- One side of a spraying drone's landing gear: two legs and what joins them at the ground.
- Datum: floor, under the drone's centre; x outward, y lengthwise, z up.
- Leg tops end in sockets of 28.75 mm bore at x 176, y ±247, z 460. Going down, the sockets' axes spread by 10° sideways and 20° lengthwise. An M4 bolt crosses each leg 43 mm from its end, square to the leg and to x.
- Rubber feet clamp round it at x 253, y ±253, with its centre 23 mm above the floor.
- A crossbar is clamped to each leg at z 191.
- Worst landing: 665 N upward at a foot.
- A ridge 80 mm high may lie midway between the feet.
- 4,000 a year; stones, mud and crop chemicals.

A single bent tube does the whole job without a joint near the ground. The sockets ask for about 28.6 mm outside, so I take 28.575 mm with a 1.5 mm wall, in 6063-T6, powder-coated.

The legs follow the sockets down to a knee about 356 mm from the middle, then turn back under to the feet. The foot's load acts 103 mm inside the knee: 665 × 103 / 821 mm³ = 83 MPa, about half of yield.

Between the feet the tube rises to 113 mm at its centre. Its underside is then almost 99 mm up, which clears the ridge, and the drone stands on its feet alone.

All eight bends have a radius of 63 mm, 2.2 times the diameter, so one bending die makes them. They also lie in one plane, which leans 10° as a whole, so between bends the tube is only ever turned by 180°, before and after the two middle ones, which go the other way. The outside of a bend stretches by 14.3 / 63 = 23%, about twice what T6 bears, so the tube is bent in T4 over a mandrel, and aged to T6 before it is coated. Each leg gets a 4.5 mm cross hole for its bolt.

The model, in CadQuery:

```python
"""Skid, drawn on the drone's left: outward is -x here. Turned by 180° about z, it is the right one."""

from math import radians, tan
import cadquery as cq

SIDES = (-1, 1)
CLEAR = {3: 3.4, 4: 4.5, 5: 5.5, 6: 6.4}  # clearance holes, ISO 273
BEAM_H = 60
BEAM_Z = 501
UNDER = BEAM_Z - BEAM_H / 2
SKID_D, SKID_WALL = 28.575, 1.5
SKID_R = 63  # the least that the tube bears
SKID_X, SKID_Z, SKID_LEAN = 253, 23, 10
SKID_CORNERS = ((247, 460), (359, 149), (326, SKID_Z), (180, SKID_Z), (103, 113))  # y, z of one half
SOCKET_D = 34.6
SOCKET_BOLT = 55
ACROSS = cq.Vector(1, 0, 0)


def skid_point(side, y, z):
    return cq.Vector(side * (SKID_X - (z - SKID_Z) * tan(radians(SKID_LEAN))), y, z)


def skid_corners():
    return [skid_point(-1, -y, z) for y, z in SKID_CORNERS] + [skid_point(-1, y, z) for y, z in reversed(SKID_CORNERS)]


def leg(side, end, z):
    """A leg's centre at a height, and the way up along it."""
    top, knee = (skid_point(side, end * y, height) for y, height in SKID_CORNERS[:2])
    along = (top - knee).normalized()
    return knee + along * ((z - knee.z) / along.z), along


def leg_place(side, end, z):
    """On a leg: y up along it, x inward."""
    at, along = leg(side, end, z)
    normal = (ACROSS * -side).cross(along)
    return cq.Plane(origin=at, xDir=along.cross(normal), normal=normal)


def leg_bolt_place(side, end):
    """The bolt through socket and leg, z pointing away from the drone's middle."""
    place = leg_place(side, end, UNDER)
    turn = 1 if side == end else -1
    return cq.Plane(
        origin=place.toWorldCoords((0, -SOCKET_BOLT, 0)),
        xDir=place.xDir * turn,
        normal=place.zDir * turn,
    )


path = cq.Wire.makePolygon(skid_corners()).fillet(SKID_R)
skid = (
    cq.Workplane(cq.Plane(origin=skid_corners()[0], normal=leg(-1, -1, UNDER)[1]))
    .circle(SKID_D / 2)
    .circle(SKID_D / 2 - SKID_WALL)
    .sweep(path)
)
for end in SIDES:
    bolt = cq.Workplane(leg_bolt_place(-1, end)).circle(CLEAR[4] / 2).extrude(SOCKET_D / 2, both=True)
    skid = skid.cut(bolt)

result = skid
```
